Please design the shaft that takes the carry gearbox's torque, drives the near belt pulley and passes the rest on to the far rail.

Datum is the pulley's middle; the gearbox side is minus.

- Pulley: 50 mm bore, 70 mm long, key 14 x 9 x 56.
- Two bearing units: 50 mm bore, centred at -92 and +92, held by set screws.
- Two jaw couplings: 50 mm bore, centred at -225 and +200, keys 14 x 9 x 45 centred at -182 and +157. The middle 28 mm of each coupling must stay free of shaft.

All hubs slide on by hand and have their set screws over the keys, facing the same way. Peak torque is 364 Nm at up to 200 rpm, reversing every cycle. Allow 5 kN of belt pull across the shaft at the pulley. Ten a year.

Every hub and bearing has the same 50 mm bore, so the shaft needs no shoulders: set screws hold everything lengthwise. That allows one plain diameter from end to end, made from 42CrMo4 bright bar, faced, chamfered, key-seated and ground.

It is ground to 49.96 mm so that the hubs slide on. The length is 397 mm, from -211 to +186, which ends it at the free zone of each coupling.

Three closed key seats, 5.5 mm deep, lie in one line, so the set screws all face the same way.

I check the 44.5 mm core left under a key seat. Torsion is 364 Nm / 17,300 mm³ = 21 MPa. The belt pull over 184 mm between bearings gives 5 kN x 184 / 4 = 230 Nm, or 27 MPa in bending. Both are low for this steel, which suits a load that reverses every cycle.

CAD program (CadQuery, mm):

```python
"""Near cross shaft, along Z about its own middle. The brief's datum, the pulley's middle, is at z = 12.5; the gearbox side is minus here too."""

import cadquery as cq

RAIL_Y = 365
SLIP = 0.04  # comes off every shaft under a keyed hub
LEAD_IN = 1
CARRY_KEY = dict(width=14, height=9, length=56, depth=5.5, shaft=50)
COUPLING_KEY = {**CARRY_KEY, "length": 45}
TRACK_W = 120
CHEEK_T = 12
SPACER_T = 40
CHEEK_Y = TRACK_W / 2 + SPACER_T
MOUNT_T = 20
BELL_L = 193
BELL_Y = -RAIL_Y - CHEEK_Y - CHEEK_T - MOUNT_T
COUPLING_GAP = 28
COUPLING_KEY_Z = 43
COUPLING_OUT = 100
COUPLING_Y = [BELL_Y - BELL_L + COUPLING_OUT, -165]


def key_floor(key):
    return key["shaft"] / 2 - key["depth"]


def key_seats(key, places):
    """Closed key seats on the +X side of a shaft along Z."""
    return (
        cq.Workplane("YZ")
        .workplane(offset=key_floor(key))
        .pushPoints([(0, z) for z in places])
        .slot2D(key["length"] + 0.2, key["width"], 90)
        .extrude(key["height"])
    )


start, end = COUPLING_Y[0] + COUPLING_GAP / 2, COUPLING_Y[1] - COUPLING_GAP / 2
middle = (start + end) / 2
coupling_keys = [COUPLING_Y[0] + COUPLING_KEY_Z, COUPLING_Y[1] - COUPLING_KEY_Z]

result = (
    cq.Workplane("XY")
    .cylinder(end - start, (CARRY_KEY["shaft"] - SLIP) / 2)
    .faces("|Z")
    .edges()
    .chamfer(LEAD_IN)
    .cut(key_seats(CARRY_KEY, [-RAIL_Y - middle]))
    .cut(key_seats(COUPLING_KEY, [y - middle for y in coupling_keys]))
)
```
